- One of four feet on which a transformer coil stands, insulated from the earthed steel clamps below.
- Datum: the leg's axis and the top of the clamp's flange. The flange is flat from 60 to 102 out from the axis. The coil's underside is 26 up.
- The coil has four layers, counting a close pair as one, each 8 deep, at 59–67, 77–85, 96–104 and 114–122 out. All need support.
- Each foot is centred 23 to one side of the leg's middle, under spacers 10 wide that stand in the coil's air ducts. Cooling air enters those ducts from below.
- Between the two front feet pass leads that span 31.5, centred.
- Clamping puts 670 N on each foot. In a fault all of it may pass through the two outermost layers, half through each.
- The four feet must share the load evenly.
- Up to 220 °C; varnished and baked in place.
- 36,000 a year.

Sawn from pultruded glass-polyester bar of a 220 °C grade, 26 x 12, in lengths of 63. The only work is one cut and one tapped hole a piece.

- **Height from the bar:** the 26 is the bar's own section, not a sawn size. All feet are therefore equally high and share the clamping.
- **Length 63:** from 59 to 122 out, under all four layers.
- **Overhang:** the flange ends at 102, so the last 20 stand free. The outermost layer presses there with 335 N, 16 beyond the edge: 335 × 16/(12 × 26²/6) = 4 MPa in bending. The glass runs along the bar, the right way for this.
- **Screw against tipping:** in a fault the two outermost layers together press with 670 N at (100 + 118)/2 = 109 out, 7 beyond the flange's edge. Without a screw the foot would tip about the edge with 670 × 7 = 4,700 N mm, and only varnish would hold its inner end down. Each foot therefore has a tapped hole in its underside, 70 out and 10 deep, for an M5 x 12 screw up through the flange. The flange is 4 thick, so 8 of the screw stand in the foot. The screw holds the inner end down with 4,700/(102 − 70) = 147 N, about 1 MPa on its thread, and 16 of glass-polyester still part the hole from the coil. The clamps' designer is asked for a hole of 5.5 in the flange under each foot, 70 out and 23 to the side of the leg's middle. A longer flange won't do: at the front it would bring earthed steel within 2 of a bare lead that goes down there.
- **Width 12:** the pressure on a layer is at most 335/(12 × 8) = 3.5 MPa. Two feet leave 46 − 12 = 34 for the leads, 1.25 to spare at each side. The foot is only 1 wider at each side than the spacers above it, so it shuts off little air.
- **Plain ends:** clamping and varnish hold it, and in a fault the screw does too.

CAD program (CadQuery, mm):

```python
"""Coil block, one of the coil's feet. It stands on z = 0, the top of the clamp's flange, with its length along y and its outer end toward +y.
The origin is the middle of its underside, 90.5 out from the leg's axis."""

import cadquery as cq

leg_w = 66
stack = 102
yoke_gap = 26
wedge_gap = 6
tube_play, tube_t, tube_r = 1, 2, 6
half_build = 8
duct = 10
side_duct = 8
barrier_t = 1
block_w = 12
block_h = yoke_gap
screw_out, screw_depth = 70, 10  # out from the leg's axis; the screw keeps the foot from tipping over the flange's edge
tap_drill = 4.2  # tapped M5


def grown(outline, by, ends=0):
    """A coil outline (half width, half depth, corner radius) after a further build, drawn out at front and rear by a duct."""
    return outline[0] + by, outline[1] + by + ends, outline[2] + by


tube_in = (leg_w / 2 + tube_play, stack / 2 + wedge_gap, tube_r)
secondary_in = grown(tube_in, tube_t)
secondary_out = grown(secondary_in, 2 * half_build, duct)
barrier_in = grown(secondary_out, side_duct, duct - side_duct)
primary_in = grown(barrier_in, barrier_t)
primary_out = grown(primary_in, 2 * half_build, duct)
block_l = primary_out[1] - secondary_in[1]

block_y = secondary_in[1] + block_l / 2
screw_hole = cq.Workplane("XY").center(0, screw_out - block_y).circle(tap_drill / 2).extrude(screw_depth)

result = cq.Workplane("XY").box(block_w, block_l, block_h, centered=(True, True, False)).cut(screw_hole)
```
